- Carries the main lidar on top of a robot's sensor mast.
- Datum: the mast's rear face, on the centre line, at its lower row of M4 threads; x rearward, z up. Threads are at y ±45, at z 0 and 23.
- Lidar seat: centred at x 62.7, z 143.6, and tilted 10 degrees forward. Four M4 screws from below on a 64 mm circle; the lead comes down through the middle. Two plastic covers, 5 mm together, lie between seat and lidar.
- Lidar: 0.85 kg, centre of mass 50 mm above the seat. Shocks of 3 g from door sills.
- The leads of two cameras, in front, must pass to the rear between z 62 and 102.
- Inside a closed cover, 222 mm wide.
- One per robot, 300 a year.

A lidar that shakes blurs its map, so it should stand on metal and not on its plastic cover. One strip of 2.66 mm S235, 124 mm wide and bent twice, runs from the mast up to the seat. The bends also set the 10 degree tilt, and no wedge is needed.

The foot lies flat on the mast with four M4 screws. The seat is 80 mm long, with four holes for the lidar and a 20 mm hole in the middle for its lead.

The web between them would block the cameras' leads. It has a window, 94 mm wide and 46 high, which leaves a 15 mm strip on each side. These strips are the weakest place. At 3 g the lidar pushes with 25 N, 126 mm above them: 3.2 N m on 35 mm³ is about 90 MPa, and its weight adds 12, against a yield of 235. A thinner gauge such as 1.52 mm would see three times as much, and bend.

Laser, brake and powder coat suit the number.

CAD program (FreeCAD, mm):

```python
"""Lidar bracket, drawn where it sits in the robot: x from the robot's front, z from the floor. The brief's datum lies at x 27.9, y 0, z 795."""

import FreeCAD as App
import Part
from FreeCAD import Vector
from math import cos, radians, sin

X, Y, Z = Vector(1, 0, 0), Vector(0, 1, 0), Vector(0, 0, 1)
LIGHT = 1.9
MEDIUM = 2.66
SKIN = 3
COLUMN_BROW = (30, 931)
HEAD_TILT = 10
LIDAR_BACK = 61
LIDAR_PCD = 64
MAST_X = (26, 104)
WIDTH = 124


def polar(r, angle):
    return r * cos(radians(angle)), r * sin(radians(angle))


def ring(pcd, count, start=0):
    return [polar(pcd / 2, start + 360 * k / count) for k in range(count)]


def folded(path, t, radius):
    """A sheet that lies to the left of path, seen with x to the right and z up, with bends of an inner radius."""
    ways = [(b - a).normalize() for a, b in zip(path, path[1:])]
    far = [path[0] + ways[0].cross(Y) * t]
    for p, a, b in zip(path[1:], ways, ways[1:]):
        far.append(p + (a + b).cross(Y) * (t / (1 + a.dot(b))))
    far.append(path[-1] + ways[-1].cross(Y) * t)

    section = Part.Face(Part.makePolygon(path + far[::-1] + [path[0]]))
    section.translate(Y * (-WIDTH / 2))
    sheet = section.extrude(Y * WIDTH)

    # both bends turn left, so the path runs round their outside
    for corners, r in ((path[1:-1], radius + t), (far[1:-1], radius)):
        edges = [e for e in sheet.Edges
                 if any(e.CenterOfMass.distanceToPoint(c) < 0.01 for c in corners)]
        sheet = sheet.makeFillet(r, edges)
    return sheet


CROWN = App.Placement(Vector(COLUMN_BROW[0], 0, COLUMN_BROW[1]), App.Rotation(Y, -HEAD_TILT)) \
    * App.Placement(Vector(LIDAR_BACK, 0, 0), App.Rotation())

MAST_BACK = MAST_X[0] + LIGHT
LIDAR_BOLTS, BRACKET_BOLTS = ring(LIDAR_PCD, 4, 45), [(y, z) for y in (-45, 45) for z in (795, 818)]
BEND_R = 3


def seat(u):
    return CROWN.multVec(Vector(u, 0, -SKIN))


def crown_bore(d, x, y):
    return Part.makeCylinder(d / 2, SKIN + 4, CROWN.multVec(Vector(x, y, -SKIN - 4)), CROWN.Rotation.multVec(Z))


foot = Vector(MAST_BACK, 0, 838)
bracket = folded([seat(34), seat(-46), foot, Vector(MAST_BACK, 0, 786)], MEDIUM, BEND_R)

cuts = [crown_bore(4.5, x, y) for x, y in LIDAR_BOLTS]
cuts.append(crown_bore(20, 0, 0))
cuts += [Part.makeCylinder(4.5 / 2, 5, Vector(MAST_BACK - 1, y, z), X) for y, z in BRACKET_BOLTS]

# window in the sloping web
knee = seat(-46) - foot
window = Part.makeBox(8, 94, 46, Vector(-2, -47, -23))
window = window.makeFillet(8, [e for e in window.Edges if abs(e.Length - 8) < 0.01])
window.Placement = App.Placement(foot + knee * 0.42, App.Rotation(Z, knee))
cuts.append(window)

result = bracket.cut(cuts)
Part.show(result)
```
